Two thin struts steady a model helicopter's tail boom, and each needs a fitting at both ends, 1,200 fittings a year. The strut is a 4 mm aluminium tube, and its end stops about 7 mm from the centre of the screw that holds the fitting. That screw is M2.5 and clamps the fitting against a flat boss.

The rear bosses are parallel to the machine's centreline, but the struts close in toward the tail by 1.3°. The front bosses are moulded, and their 0.6° of draft adds to that, so a strut meets them at 1.9°. The same piece should serve all four places. It passes on a pull of about 50 N, outdoors and with constant vibration.

A fitting clamped flat while its tube runs 1.3° off would bend the tube at every tightening. The eye's two flats are therefore milled at that angle to the socket. Turned over, the same piece fits the other end and the other side. At the front the draft leaves it 0.6° off. Clamped flat there, it bends the tube, 418 mm long with a 0.3 mm wall, with about 42 N mm. That is 14 MPa, little for 6061, so one angle serves all four places.

It is turned from 6061 bar from both ends. The socket is 4.1 mm across and 10 mm deep, which leaves 0.05 mm all round for epoxy. Over about 126 mm² of bond, 50 N is 0.4 MPa. The sleeve is 5.6 mm outside, a wall of 0.75 mm.

At the other end a rounded eye, 6.4 mm across, is flattened to 2.5 mm and drilled 2.7 mm for the screw. Beside the hole (6.4 - 2.7) x 2.5 = 9 mm² remain, loaded to about 6 MPa. The flats are cut on an angle plate and the eye drilled in a jig.

CAD program (CadQuery, mm):

```python
"""Brace end. The eye lies at the origin; its flats are turned by the angle at which the braces spread."""

import math
import cadquery as cq

Y = cq.Vector(0, 1, 0)
SIDES = (1, -1)  # left, right


def sin(degrees):
    return math.sin(math.radians(degrees))


def cos(degrees):
    return math.cos(math.radians(degrees))


CLEAR = {2: 2.2, 2.5: 2.7, 3: 3.2}
PLATE = 1.6
HALF_WIDTH, SPACER = 15.4, 5
UPPER_OUT = HALF_WIDTH + PLATE
LOWER_IN = UPPER_OUT + SPACER
LOWER_OUT = LOWER_IN + PLATE
BOOM_Z = 142
STRUT_X = (-79.5, 71.5)
EAR_THICK = 2.5
EAR_SCREW = 2.8
EAR_SCREW_Z = 70.5
EAR_IN = LOWER_OUT + 0.05
EAR_OUT = EAR_IN + EAR_THICK
FIN_CLAMP_X = -509
BRACE_BOSS = 16.5
BRACE_D, BRACE_SLEEVE, BRACE_SOCKET, BRACE_EYE = 4, (5.6, 17), 10, (6.4, 2.5)
BRACE_LOW = cq.Vector(STRUT_X[0] - EAR_SCREW, EAR_OUT + BRACE_EYE[1] / 2, EAR_SCREW_Z)
BRACE_HIGH = cq.Vector(FIN_CLAMP_X, BRACE_BOSS + BRACE_EYE[1] / 2, BOOM_Z)
BRACE_SKEW = math.degrees(math.asin((BRACE_LOW.y - BRACE_HIGH.y) / (BRACE_LOW - BRACE_HIGH).Length))

BRACE_EYE_AXIS = cq.Vector(cos(BRACE_SKEW), 0, sin(BRACE_SKEW))
BRACE_FLAT = 6

end = (
    cq.Workplane("XZ")
    .moveTo(0, -BRACE_EYE[0] / 2)
    .lineTo(0.2, -BRACE_EYE[0] / 2)
    .tangentArcPoint((BRACE_EYE[0] / 2, -0.2), relative=False)
    .lineTo(BRACE_EYE[0] / 2, 3.5)
    .lineTo(BRACE_SLEEVE[0] / 2, 7)
    .lineTo(BRACE_SLEEVE[0] / 2, BRACE_SLEEVE[1])
    .lineTo(0, BRACE_SLEEVE[1])
    .close()
    .revolve(360, (0, 0), (0, 1))
)

for hand in SIDES:
    flat = cq.Plane(BRACE_EYE_AXIS * (hand * BRACE_EYE[1] / 2), xDir=Y, normal=BRACE_EYE_AXIS * hand)
    end = end.cut(cq.Workplane(flat).rect(10, 2 * BRACE_FLAT).extrude(4))

eye_hole = (
    cq.Workplane(cq.Plane(BRACE_EYE_AXIS * 3, xDir=Y, normal=BRACE_EYE_AXIS * -1))
    .circle(CLEAR[2.5] / 2)
    .extrude(7)
)
socket = (
    cq.Workplane("XY", origin=(0, 0, BRACE_SLEEVE[1]))
    .circle((BRACE_D + 0.1) / 2)
    .extrude(-BRACE_SOCKET)
)

result = end.cut(eye_hole).cut(socket)
```
